The hub carries torque from a strain wave gear to the next link of an arm: 7.8 N m rated, 11 N m peak. Datum: the link's wall face, z toward the motor.

- Link: 3 mm wall with a 14 mm bore. On a 21 mm circle, four M3 clearance holes and two reamed for 3 mm dowels, 45° from them.
- Crossed roller bearing: bore 30 mm, z 5.3 to 10.3. A ring nut, M29 × 0.5 and 4.5 mm long, presses its inner ring from the link's side.
- Flexspline: boss 17.5 mm across, seated at z 12.3, bore 9 mm. On a 13.3 mm circle it has nine equally spaced holes, every third for a 2 mm dowel, the others for M2 screws of class 12.9. Only its bore may centre it.
- A tube, 8 × 0.5 mm, starts here and leads cables through the motor.

Sealed, lightly greased. Ten a year.

Everything here has to run true to one axis, so it is a turned piece with all its seats on it. 7075 is chosen for the small threads: six M2 screws at 1.5 kN each hold 6 × 1.5 kN × 0.15 × 6.65 mm = 9.0 N m by friction. Three 2 mm dowels take the peak of 11.

A 2 mm high spigot of 8.99 mm centres the flexspline. The bearing's journal ends 0.3 mm short of the ring, so the nut always presses the ring and not the hub. A 33 mm collar is the other stop.

Toward the link there are a 13.96 mm pilot, four M3 threads and two reamed 3 mm holes. The M2 and M3 holes overlap in depth, but 1.35 mm of metal stays between their circles. The tube is bonded into an 8.05 mm seat, and the cable way flares at the link's end so that no core bends over an edge.

CAD program (FreeCAD, mm):

```python
"""Output hub. The link's wall face, the brief's datum, lies at z = -36 here; z runs toward the motor."""

import FreeCAD as App
import Part
from FreeCAD import Vector
from math import cos, hypot, radians, sin

SPLINE_SEAT = -1.5
CORE_D = 8
CORE_WALL = 0.5
NUT_L = 4.5
OUTPUT_PILOT = 14
LINK_WALL = 3

# size 11, at shoulder and elbow
SPLINE_WIDTH = 5
CUP_LENGTH = 17.2
CUP_BOSS = 17.5
CUP_BORE = 9
CUP_PCD = 13.3
CUP_SCREW = 2
ROLLER_BORE = 30
ROLLER_WIDTH = 5
OUTPUT_PCD = 21
OUTPUT_TURN = 45

clamp_d = ROLLER_BORE - 1
spline_z = SPLINE_SEAT - SPLINE_WIDTH
cup_z = spline_z - CUP_LENGTH
roller_z = cup_z - 2 - ROLLER_WIDTH
output_z = roller_z - NUT_L - 0.8
core_z = output_z + 3

PITCH = {2: 0.4, 3: 0.5}
SLIP = 0.04
TIGHT = 0.01
SNUG = 0.01
DOWEL = 3
CUP_DOWEL = 2
PZ = Vector(0, 0, 1)
NZ = Vector(0, 0, -1)


def polar(r, angle):
    return r * cos(radians(angle)), r * sin(radians(angle))


def bolt_circle(pcd, count, z, start=0):
    return [Vector(*polar(pcd / 2, start + 360 * k / count), z) for k in range(count)]


def reamed(spots, along, d, depth):
    return [Part.makeCylinder(d / 2, depth, at, along) for at in spots]


def tapped(spots, along, size, thread):
    """Tapped holes; a blind one is drilled three pitches deeper than its thread."""
    tools = []
    for at in spots:
        tools.append(Part.makeCylinder(size / 2, thread, at, along))
        tools.append(Part.makeCylinder((size - PITCH[size]) / 2, 3 * PITCH[size], at + along * thread, along))
    return tools


def chamfered(points):
    """A closed outline in which a third number is the chamfer of that corner."""
    out = []
    for before, here, after in zip(points[-1:] + points, points, points[1:] + points[:1]):
        for other in (before, after) if len(here) > 2 else ():
            step = here[2] / hypot(other[0] - here[0], other[1] - here[1])
            out.append((here[0] + (other[0] - here[0]) * step, here[1] + (other[1] - here[1]) * step))
        if len(here) == 2:
            out.append(here)
    return out


def section(profile):
    """Half the section of a turned piece, from (radius, z, chamfer) corners."""
    points = [Vector(r, 0, z) for r, z in chamfered(profile)]
    return Part.Face(Part.makePolygon(points + points[:1]))


def cup_fasteners(z):
    """Six screws and three dowels on one circle."""
    spots = bolt_circle(CUP_PCD, 9, z)
    return [p for k, p in enumerate(spots) if k % 3], spots[::3]


def hub_profile():
    """The bearing's inner ring stands 0.3 over its journal, so that the clamp always presses it. The cable's way ends in a flare."""
    face, tube_seat, way = output_z, (CORE_D + 0.05) / 2, CORE_D / 2 - CORE_WALL
    journal, nut, shoulder, relief = (ROLLER_BORE + TIGHT) / 2, clamp_d / 2, roller_z + ROLLER_WIDTH, roller_z + 0.3
    spigot, pilot, end = (CUP_BORE - SNUG) / 2, (OUTPUT_PILOT - SLIP) / 2, face - LINK_WALL
    return [
        (tube_seat, cup_z + 2), (spigot, cup_z + 2, 0.15), (spigot, cup_z),
        (CUP_BOSS / 2, cup_z), (CUP_BOSS / 2, cup_z - 0.5),
        (journal + 1.5, cup_z - 0.5, 0.3), (journal + 1.5, shoulder),
        (journal, shoulder), (journal, relief, 0.3),
        (nut - 0.4, relief), (nut - 0.4, relief - 1.5),
        (nut, relief - 1.5), (nut, face, 0.4),
        (pilot, face), (pilot, end, 0.3),
        (way + 2.4, end), (way + 1.2, end + 0.5), (way + 0.4, end + 1.5), (way, end + 3),
        (way, core_z), (tube_seat, core_z),
    ]


def hub_holes():
    screws, dowels = cup_fasteners(cup_z)
    output_screws = bolt_circle(OUTPUT_PCD, 4, output_z, OUTPUT_TURN)
    output_dowels = bolt_circle(OUTPUT_PCD, 2, output_z, OUTPUT_TURN - 45)
    return (tapped(screws, NZ, CUP_SCREW, 6.5) + reamed(dowels, NZ, CUP_DOWEL, 5)
            + tapped(output_screws, PZ, 3, 6) + reamed(output_dowels, PZ, DOWEL, 6.2))


profile = hub_profile()
holes = hub_holes()

piece = section(profile).revolve(Vector(0, 0, 0), PZ, 360)
result = piece.cut(holes)
Part.show(result)
```
